Eight contact springs in an RJ45 jack need a common carrier that keeps the plug's push off their solder joints. Origin: centre of the jack's face, y rearward, z up.

The springs are 0.48 × 0.5 mm phosphor bronze at 1.02 pitch. Each rises from the board at y 11.45 to z 5.5, then runs forward and slightly up to a loop at y 1.7, z 6.75; the loop must stay free. A plug lifts each by up to 2 N at about y 7.3.

The carrier slides into the housing from the rear, between rails at z 3.8 (beyond x ±5.1, and ahead of y 7.8 beyond x ±4.4), a roof at z 7 and walls at x ±6.1, all drafted 0.5°. The board's front face is at y 12.7. Press-fit tails stick 0.6 mm out of it at z 5.7. The springs are wave-soldered at the board's rear with the carrier in place. Flame class V-0; 1,000,000 a year.

Threading eight springs into a finished block a million times a year invites bent contacts, so I mould the carrier round them. PBT-GF30 V0 stands the heat of soldering that comes up the tails. The mould's halves part across the row, and slides shut between the springs.

The body runs from y 7.5 to the board at 12.7 and from z 3.9 to 6.9, which with the draft leaves 0.05 to 0.14 mm to rails and roof. Its front edge lies almost above the point where the plug lifts the springs, but has 0.05 to 0.1 mm to rise before it meets the roof. With a plain top the soldered springs would hold it back, so their joints would take the push, up to 2 N each at 5.4 mm from the board. So a low ridge with bevelled flanks runs across the whole row, from y 8 to 9 and up to z 7 in the middle, where it presses about 0.05 mm into the drafted roof as the carrier slides home. Up to 16 N then goes into the roof only 0.8 mm behind the lift, with little tilting. With no plug in, the press bends the springs down by 0.05 mm at most, which takes about 6 N over all eight. Like the rest the ridge is drafted toward both ends, so the mould's halves release it. The loops in front stay free to bend.

Only a foot, z 3.9 to 4.9, stands on the board. Above it the rear face steps forward to y 11.9, which clears the 0.6 mm tails by 0.2 mm. The front edges are rounded 0.4 mm to help it into the housing.

CAD program (CadQuery, mm):

```python
"""Contact holder. Moulded round the springs' legs. It stands on the board and slides in between the housing's rails and roof."""

from math import cos, radians, sin
import cadquery as cq

DRAFT = 0.5
PLAY = 0.1
INSIDE_R = 0.25
FIT = 0.2  # between the step and the press-fit tails
HOUSING_END = 14.2
ROOM_X = 6.1
ROOM_Z = 7
RAIL_Z = 3.8
BLOCK_Y = HOUSING_END + PLAY  # the board's rear face, just behind the housing's end
BOARD_T = 1.6
BOARD_Y = BLOCK_Y - BOARD_T
TAIL_OUT = 0.6
PITCH, SPRING_W, SPRING_T, BEND_R = 1.02, 0.48, 0.5, 1  # RJ45 contacts
PIN_X = [(i - 3.5) * PITCH for i in range(8)]
TAIL_Z = (1, -1)  # odd pins, even pins
SPRING_PADS = [(x, TAIL_Z[i % 2]) for i, x in enumerate(PIN_X)]
RISER_Y, LOOP_Y, LEG_Z = BOARD_Y - BEND_R - SPRING_T / 2, 1.7, (5.5, 6.75)  # the leg rises toward the loop
BEAM_Z = 4
BEAM_L = 9.2
BEAM_ANGLE = 23
BEAM_TIP = (LOOP_Y + BEAM_L * cos(radians(BEAM_ANGLE)), BEAM_Z - BEAM_L * sin(radians(BEAM_ANGLE)))
HOLDER_Y, HOLDER_STEP = 7.5, 4.9
HOLDER_R = 0.4
RIDGE_Y, RIDGE_SINK = (8, 9), 0.3  # where the ridge's 45 degree flanks leave the top, and how deep they start in the body


def spring_path(tail_z):
    """Corners of a spring's centre line, from its tail to its tip."""
    return [(BLOCK_Y + TAIL_OUT, tail_z), (RISER_Y, tail_z), (RISER_Y, LEG_Z[0]), (LOOP_Y, LEG_Z[1]), (LOOP_Y, BEAM_Z), BEAM_TIP]


def make_spring(tail_z, width=SPRING_W):
    corners = [cq.Vector(0, y, z) for y, z in spring_path(tail_z)]
    path = cq.Wire.makePolygon(corners).fillet(BEND_R + SPRING_T / 2)
    return (
        cq.Workplane("XZ", origin=(0, BLOCK_Y + TAIL_OUT, tail_z))
        .rect(width, SPRING_T)
        .sweep(cq.Workplane(obj=path))
    )


foot, top, relief = RAIL_Z + PLAY, ROOM_Z - PLAY, BOARD_Y - TAIL_OUT - FIT
holder = (
    cq.Workplane("YZ")  # the step clears the press-fit tails
    .moveTo(HOLDER_Y + HOLDER_R, foot)
    .lineTo(BOARD_Y, foot)
    .lineTo(BOARD_Y, HOLDER_STEP)
    .lineTo(relief + INSIDE_R, HOLDER_STEP)
    .tangentArcPoint((relief, HOLDER_STEP + INSIDE_R), relative=False)
    .lineTo(relief, top)
    .lineTo(HOLDER_Y + HOLDER_R, top)
    .tangentArcPoint((HOLDER_Y, top - HOLDER_R), relative=False)
    .lineTo(HOLDER_Y, foot + HOLDER_R)
    .tangentArcPoint((HOLDER_Y + HOLDER_R, foot), relative=False)
    .close()
    .extrude(ROOM_X - PLAY, taper=DRAFT)
    .moveTo(RIDGE_Y[0] - RIDGE_SINK, top - RIDGE_SINK)  # the ridge presses on the housing's drafted roof
    .lineTo(RIDGE_Y[1] + RIDGE_SINK, top - RIDGE_SINK)
    .lineTo(RIDGE_Y[1] - PLAY, ROOM_Z)
    .lineTo(RIDGE_Y[0] + PLAY, ROOM_Z)
    .close()
    .extrude(ROOM_X - PLAY, taper=DRAFT)
    .mirror("YZ", union=True)
)
for x, tail_z in SPRING_PADS:
    holder = holder.cut(make_spring(tail_z).translate((x, 0, 0)))

result = holder
```
